- Carries current from a cable into a busbar and presses the two together: 270 A, up to 27 kN, dry indoor air.
- Datum: centre of the bar's upper face; X along the bar, Y along the cable, Z up.
- Bar: copper, 12 wide in Y.
- Guides: two plates with inner faces at X ±12, outer faces at X ±15 and edges at Y ±12.5. The block slides between them in Z.
- Cable: copper or aluminium, 5.6 to 16 across, lying along Y on top.
- Above the cable: a prism with a downward 90° V, apex at Z 16.3, root radius 6.5. When closed, its underside is at Z 5.7. Its sides, at X ±11.7, have grooves 5.6 wide and 3.6 deep, centred on Y 0.
- With no bar present, a plate with two pips 0.6 high at X ±7.2 slides in beneath along Y and must lift the block.
- Yearly need: 30,000.

Current and force both run straight down, so the block is solid brass, about 8.4 mm thick between cable seat and bar. It is hot pressed, and only the bar face is milled. Tin over nickel suits both copper and aluminium.

The bar face is 22 mm wide in X. On a 12 mm bar that gives 262 mm² of contact, at 1.03 A/mm² and about 100 MPa. Its two edges across Y slope at 15° over a height of 0.9 mm, so the 0.6 mm pips ride under them.

A wedge with 45° flanks enters the prism's V and carries a ribbed seat. Closed, 5.2 mm remains between seat and V, which grips the 5.6 mm cable.

Ears 28 mm wide stand outside the plates' edges with 0.9 mm of total play, and the sides have 0.6 mm. An upright tongue on each side, 3 mm thick and 4.6 mm wide, runs in the prism's groove. The tongues are rounded and drafted by 3° for pressing.

The model, in CadQuery:

```python
"""Bottom block. The forging has stock on its contact face.

Z 0 is the middle of the closed prism, 17.4 mm above the bar's upper face.
"""

from math import radians, sqrt, tan
import cadquery as cq

SHEET = 3
FRAME_W = 30
FRAME_D = 25
GAP = FRAME_W - 2 * SHEET
CORNER_R = 1.5
BLOCK_L, EAR_W = 29.5, 28
PLAY, EAR_PLAY = 0.6, 0.9  # the sides meet the plates before the ears do, and take any twist about Z
BLOCK_W, EAR_T = GAP - PLAY, (BLOCK_L - FRAME_D - EAR_PLAY) / 2
BRASS_DRAFT = 3
BOSS_DRAFT = 5
ROOT_R = 1
EAR_R = 0.6
EDGE_R = 0.4
V_APEX = 1.1
WEDGE_FOOT, WEDGE_KNEE, WEDGE_TIP, WEDGE_TIP_R, SEAT_R = 10.5, 7, 4.6, 1.2, 3.2
SEAT_APEX = V_APEX + 2 * WEDGE_TIP
RIBS = 7
RIB_PITCH = 4
RIB_R = 1
RIB_H = 0.45
SEAT_RIB_REACH = 3.8
TOP_FLANGE = 11.9
BOTTOM_FLANGE, BOTTOM_PARTING, BOTTOM_BACK = 13, 14.7, 16.5
SEAM_L = 27
SEAM_H = 0.1
SEAM_SLOPE = 70
BOTTOM_SEAM_W = 2
PAD_L, PAD_W, PAD_H, PAD_RAMP = 22, 15, 0.9, 15  # contact face for the bar; the pips lift it by its ramps
TONGUE_W, TONGUE_R = 4.6, 0.8
TONGUE_T = 3
TONGUE_H = 11.5


def sharp_edges(part):
    """The edges at which two faces meet at more than 25 degrees."""
    solid = part.val()

    def is_sharp(edge):
        middle = edge.positionAt(0.5)
        normals = [face.normalAt(middle) for face in edge.ancestors(solid, "Face").Faces()]
        return normals[0].getAngle(normals[-1]) > radians(25)

    return part.edges().filter(is_sharp)


def eared_block(parting, ear_reach, draft):
    """The block's outline with its ears, drafted both ways from the parting."""
    ears = (
        cq.Workplane("XY", origin=(0, 0, parting))
        .rarray(1, BLOCK_L - EAR_T, 1, 2)
        .rect(EAR_W, EAR_T)
        .extrude(ear_reach, taper=draft)
    )
    return (
        cq.Workplane("XY", origin=(0, 0, parting))
        .rect(BLOCK_W, BLOCK_L)
        .extrude(TOP_FLANGE, taper=draft)
        .union(ears)
        .edges()
        .filter(lambda e: abs(e.Center().z - parting - ear_reach / 2) < 0.01)
        .fillet(EAR_R)
        .mirror("XY", (0, 0, parting), union=True)
    )


def ribs(apex, root_r, reach, way):
    """Beads across a right-angled groove that opens upward (way 1) or downward (-1)."""
    sunk = RIB_R - RIB_H
    z = apex - way * sunk * sqrt(2)
    bend_r = root_r + sunk
    bend = bend_r / sqrt(2)
    path = (
        cq.Workplane("XZ")
        .moveTo(-reach, z + way * reach)
        .lineTo(-bend, z + way * bend)
        .threePointArc((0, z + way * bend_r * (sqrt(2) - 1)), (bend, z + way * bend))
        .lineTo(reach, z + way * reach)
    )
    start = cq.Plane(origin=(-reach, 0, z + way * reach), xDir=(-1, 0, -way), normal=(1, 0, -way))
    rib = cq.Workplane(start).circle(RIB_R).sweep(path).val()
    return cq.Workplane("XY").rarray(1, RIB_PITCH, 1, RIBS).eachpoint(lambda loc: rib.moved(loc))


def seams(parting, width):
    """The bands that the trimmed flash leaves on both end faces."""
    return (
        cq.Workplane("XZ", origin=(0, SEAM_H - BLOCK_L / 2, parting))
        .rect(SEAM_L, width)
        .extrude(2 * SEAM_H, taper=SEAM_SLOPE)
        .mirror("XZ", (0, 0, 0), union=True)
    )


def wedge_block(flange, parting, back, draft):
    """A flange with a wedge under it, which nests in the prism's V and has a ribbed cable seat."""
    half = [(WEDGE_TIP, V_APEX + WEDGE_TIP), (WEDGE_KNEE, V_APEX + WEDGE_KNEE), (WEDGE_FOOT, flange), (EAR_W, flange), (EAR_W, back)]
    block = (
        cq.Workplane("XZ", origin=(0, BLOCK_L, 0))
        .polyline([(0, SEAT_APEX), *half, *[(-x, z) for x, z in reversed(half)]])
        .close()
        .extrude(2 * BLOCK_L)
    )
    for x, radius in ((0, SEAT_R), (WEDGE_TIP, WEDGE_TIP_R), (WEDGE_FOOT, ROOT_R)):
        block = block.edges("|Y").filter(lambda e: abs(abs(e.Center().x) - x) < 0.01).fillet(radius)

    tongue_section = (
        cq.Sketch()
        .rarray(1, BLOCK_W, 1, 2)
        .rect(TONGUE_W, 2 * TONGUE_T)
        .reset()
        .vertices()
        .fillet(CORNER_R)
    )
    tongues = (
        cq.Workplane("YX", origin=(0, 0, parting))
        .placeSketch(tongue_section)
        .extrude(TONGUE_H, taper=draft)
    )
    block = block.union(tongues)
    block = (
        sharp_edges(block)
        .filter(lambda e: abs(e.Center().y) < TONGUE_W and e.Length() < BLOCK_L)
        .fillet(TONGUE_R)
    )

    block = block.intersect(eared_block(parting, back - flange, draft))
    block = sharp_edges(block).fillet(EDGE_R)
    return block.union(ribs(SEAT_APEX, SEAT_R, SEAT_RIB_REACH, -1))


stock = 0

pad_sections = [
    cq.Sketch()
    .rect(PAD_L - 2 * depth * tan(radians(BOSS_DRAFT)), PAD_W + 2 * (PAD_H - depth) / tan(radians(PAD_RAMP)))
    .vertices()
    .fillet(CORNER_R)
    .moved(cq.Location((0, 0, -depth)))
    for depth in (0, PAD_H + stock)
]
pad = cq.Workplane("XY", origin=(0, 0, -BOTTOM_BACK)).placeSketch(*pad_sections).loft()

result = (
    wedge_block(BOTTOM_FLANGE, BOTTOM_PARTING, BOTTOM_BACK, BRASS_DRAFT)
    .rotate((0, 0, 0), (1, 0, 0), 180)
    .union(seams(-BOTTOM_PARTING, BOTTOM_SEAM_W))
    .union(pad)
)
```
